- Carries the twist drive through a robot's forearm, inside a tube with an 11 mm bore.
- Datum: rear face of the front bearing, forward positive.
- Front bearing: 8 x 12 x 3.5 mm, sealed, its inner ring about 9.3 mm outside, at 0 to 3.5. It locates the shaft and takes about 29 N of gear thrust.
- Mitre gear ahead of it: 8 mm bore, from 3.5 to 19.2, keyway for a 2 x 2 x 10 mm key centred at 9.
- Rear bearings: two of the same size, from -336.2 to -329.2. The shaft must slide in them.
- Belt pulley: 8 mm bore, from -355.2 to -337.2, the same key centred at -349.7.
- An M3 set screw in each hub, at 9 and -352, a quarter turn from the key, bears on the shaft and keeps gear and pulley from sliding.
- Torque 0.95 N m at peak, 3,000 rpm.
- Greased, clean inside. 150 shafts a year.

A long thin shaft at 3,000 rpm must not whip. Between its bearings it spans 334 mm. At 9.525 mm diameter its first critical speed is about 10,000 rpm, over three times what it runs at, and it still has 0.7 mm of room in the tube.

I turn it from C45. Both ends step down to 7.98 mm for bearings, gear and pulley. The front step is a shoulder for the bearing, whose inner ring sits between it and the gear. At the full 9.525 mm that shoulder would stand about 0.1 mm over the inner ring all round and could rub on the seal, so I turn the last 1 mm behind the bearing down to 9 mm. The gear's collar, 9.6 mm across and 0.5 mm long, stands over the ring's other side in the same way and must be turned down to 9 mm too. I ask the gear's designer for that. The rear step stops 1 mm short of its bearings, so heat and tolerances don't load them endways.

Torque goes through keys, whose seats are milled 1.2 mm deep. At peak the key carries 0.95/0.004 = 240 N on about 8 x 0.8 mm, or 37 MPa. The shaft itself sees under 10 MPa in plain torsion. It is 373.2 mm long and ends 1.5 mm behind the pulley.

The part in FreeCAD (millimetres):

```python
"""Inner shaft. z runs forward along its axis, from the front of the housing behind the forearm (the hood); the brief's datum, the front bearing's rear face, is at z = 229.5."""

import FreeCAD as App
import Part
from FreeCAD import Vector

WRIST_KEY, KEY_L, KEY_SEAT, KEY_AT = (2, 1), 10, 1.2, 5.5  # DIN 6885 A, in the wrist's drives: width, depth in the hub; its length, its depth in the shaft, and its middle from the hub's end
EDGE = 0.5  # lead-in chamfer
PLAY = 0.02  # taken off a pilot; room for retaining compound at a bearing's seat
WRIST_AHEAD = 312  # from the hood's front to the wrist centre
BELT_WIDTH = 9
HUB_LENGTH = 6
MITRE_BACK = 24  # from the apex

ROLL_BACK = -74
ROLL_PLATE_T = 12.7
ROLL_MOTOR_FACE = ROLL_BACK - ROLL_PLATE_T
TWIST_BELT_Z = ROLL_MOTOR_FACE - 27
SHAFT_BEARING = (8, 12, 3.5)
TUBE_END = ROLL_MOTOR_FACE - 20
SHAFT_D = 9.525
SHOULDER_D, SHOULDER_L = 9, 1  # behind the front bearing: lower than its inner ring, so that it clears the seal
SHAFT_END = ROLL_MOTOR_FACE - 40.5
CROSS_X = 55
CROSS_BEARING = (8, 16, 5)
CROSS_SHAFT_IN = 11
SMALL_SHAFT = CROSS_BEARING[0] - PLAY


def belt_middle(hub_length):
    """From the hub's end to the middle of the belt."""
    return hub_length + 1.5 + BELT_WIDTH / 2


def section(points):
    return Part.Face(Part.makePolygon([Vector(d / 2, 0, z) for d, z in points + points[:1]]))


def key_at(z, d):
    """The floor of a key's seat in a shaft of that diameter."""
    return App.Placement(Vector(d / 2 - KEY_SEAT, 0, z), App.Rotation(Vector(0, 1, 0), 90))


def key_outline(length=KEY_L):
    r = WRIST_KEY[0] / 2
    h = length / 2 - r
    a, b, c, d = Vector(-h, -r, 0), Vector(h, -r, 0), Vector(h, r, 0), Vector(-h, r, 0)
    return Part.Face(Part.Wire([
        Part.LineSegment(a, b).toShape(),
        Part.Arc(b, Vector(h + r, 0, 0), c).toShape(),
        Part.LineSegment(c, d).toShape(),
        Part.Arc(d, Vector(-h - r, 0, 0), a).toShape(),
    ]))


APEX = WRIST_AHEAD - CROSS_X  # of the mitre gears, along the forearm
TUBE_FRONT = APEX - MITRE_BACK
FLOAT = 1
SHAFT_SHOULDER = TUBE_FRONT - SHAFT_BEARING[2]
REAR_SEAT = TUBE_END + 2 * SHAFT_BEARING[2]
SHAFT_FRONT = APEX - CROSS_SHAFT_IN
INNER_SHAFT = [(0, SHAFT_END), (SMALL_SHAFT - 2 * EDGE, SHAFT_END), (SMALL_SHAFT, SHAFT_END + EDGE),
               (SMALL_SHAFT, REAR_SEAT + FLOAT), (SHAFT_D, REAR_SEAT + FLOAT), (SHAFT_D, SHAFT_SHOULDER - SHOULDER_L),
               (SHOULDER_D, SHAFT_SHOULDER - SHOULDER_L), (SHOULDER_D, SHAFT_SHOULDER), (SMALL_SHAFT, SHAFT_SHOULDER),
               (SMALL_SHAFT, SHAFT_FRONT - EDGE), (SMALL_SHAFT - 2 * EDGE, SHAFT_FRONT), (0, SHAFT_FRONT)]
SHAFT_HUB = TWIST_BELT_Z - belt_middle(HUB_LENGTH)
SHAFT_KEYS = [key_at(z, SMALL_SHAFT) for z in (SHAFT_HUB + KEY_AT, APEX - MITRE_BACK + KEY_AT)]

piece = section(INNER_SHAFT).revolve(Vector(0, 0, 0), Vector(0, 0, 1), 360)
for seat in SHAFT_KEYS:
    key = key_outline().extrude(Vector(0, 0, 2 * KEY_SEAT))
    piece = piece.cut(key.transformed(seat.toMatrix()))

result = piece
Part.show(result)
```
